- One of nine coils on a servo motor's stator; three in series make a phase, in star.
- Each phase must give 52 V peak per 1000 rpm with six poles. The peak flux through a tooth is 0.91 mWb.
- Current: 5.3 A continuous, 17.5 A peak.
- The tooth is 10 mm wide and 62 mm long, under 0.25 mm of film. At each end the wire turns over a half-round saddle of 5 mm radius, centred 3 mm beyond the iron.
- The slot beside it is 9 mm wide at 27 mm from the motor's axis and 22.5 mm at 45.5 mm. The neighbouring coil takes half, and a needle must pass between them. After winding, a wedge fills the slot's mouth up to 28.25 mm from the axis, with a blade 1 mm thick between the coils.
- Both wire ends are soldered at the rear, in joints that begin 15.5 mm behind the iron and are at least 1.2 mm deep.
- 45,000 a year.

The voltage fixes the turns: 52 V / (314 rad/s × 0.91 mWb) = 182 a phase, so I wind 61 on each tooth.

I take enamelled copper wire of 1.0 mm, which carries 5.3 / 0.785 = 6.8 A/mm². A turn is about 183 mm long, so the coil has 11.2 m and 0.25 Ω. Thicker wire would run cooler but would close the needle's way.

A needle winder lays it straight onto the tooth in five layers at 1.1 mm pitch. The slot narrows toward the axis, so the layers shorten from 15.5 turns to 8.5, and about 3 mm stay free between neighbouring coils.

The wire starts at the outer end of the first layer and finishes in the last one. Both ends run out straight to the rear and stop 17.7 mm behind the iron, which takes them right through a joint 1.2 mm deep. Enamel of class 200 doesn't come off under a soldering iron, and a joint on an enamelled tip would fail. So after winding I have the last 2.5 mm of each end stripped to bare copper: the 2.2 mm from the joint's beginning to the tip, and 0.3 mm to spare. The half-circle bends keep the wire from kinking at the tooth's ends.

The model, in build123d:

```python
"""Coil. Enamelled wire on one tooth; both ends come out at the rear.

Z is the motor's axis and points to the rear; Y runs outward along the tooth. The tooth's iron lies from z = 2.7 to z = 64.7.
"""

from build123d import *

FRONT_L = 40.5
STACK_L = 66
STACK_AT = FRONT_L
SHEET = 0.5
END_SHEETS = 4  # the stack is made up to within 0.25 of its length by the number of sheets
IRON_AT = STACK_AT + END_SHEETS * SHEET
IRON_L = STACK_L - 2 * END_SHEETS * SHEET
TOOTH_W = 10
LINER_T = 0.25
LINER_OUT = 3
WIRE_D = 1  # copper
WIRE_OD = 1.06
WIRE_PITCH = 1.1
FIRST_ROW, COIL_LEAD = 28.6, 15
BARE_L = 2.5  # stripped of enamel at each end, for soldering
LAYER_ENDS = (15, 0, 14, 2, 13, 5)  # the rows where the wire starts, climbs to the next layer and ends; they leave room for the needle
FIRST_LAYER = TOOTH_W / 2 + LINER_T + WIRE_PITCH / 2
COIL_AT = IRON_AT - LINER_OUT + LINER_T + 0.05  # the first layer's bends lie on the saddles
COIL_L = IRON_L + 2 * (IRON_AT - COIL_AT)


def coil_sides():
    """Where each straight of the wire lies, in the order of winding: 61 turns in five layers."""
    rows = [row for start, end in zip(LAYER_ENDS, LAYER_ENDS[1:]) for row in range(start, end, 1 if end > start else -1)] + [LAYER_ENDS[-1]]
    sides, layer = [], FIRST_LAYER
    for i, row in enumerate(rows):
        sides.append((-layer, FIRST_ROW + row * WIRE_PITCH))
        if 0 < i < len(rows) - 1 and rows[i - 1] == rows[i + 1]:
            layer += WIRE_PITCH
        sides.append((layer, FIRST_ROW + row * WIRE_PITCH))
    return sides


sides = coil_sides()
with BuildPart() as coil:
    with BuildLine() as wire:
        here = (*sides[0], COIL_L + COIL_LEAD)
        for i, (side, following) in enumerate(zip(sides, sides[1:])):
            z, way = (COIL_L, 1) if i % 2 else (0, -1)
            Line(here, (*side, z))
            here = (*following, z)
            TangentArc((*side, z), here, tangent=(0, 0, way))
        Line(here, (*sides[-1], COIL_L + COIL_LEAD))
    with BuildSketch(Plane((*sides[0], COIL_L + COIL_LEAD))):
        Circle(WIRE_OD / 2)
    sweep(path=wire.wire())
    # The enamel that is stripped from both ends
    with BuildPart(mode=Mode.SUBTRACT):
        with Locations(*[(*side, COIL_L + COIL_LEAD) for side in (sides[0], sides[-1])]):
            Cylinder(WIRE_OD, BARE_L, align=(Align.CENTER, Align.CENTER, Align.MAX))
            Hole(WIRE_D / 2)

result = coil.part
```
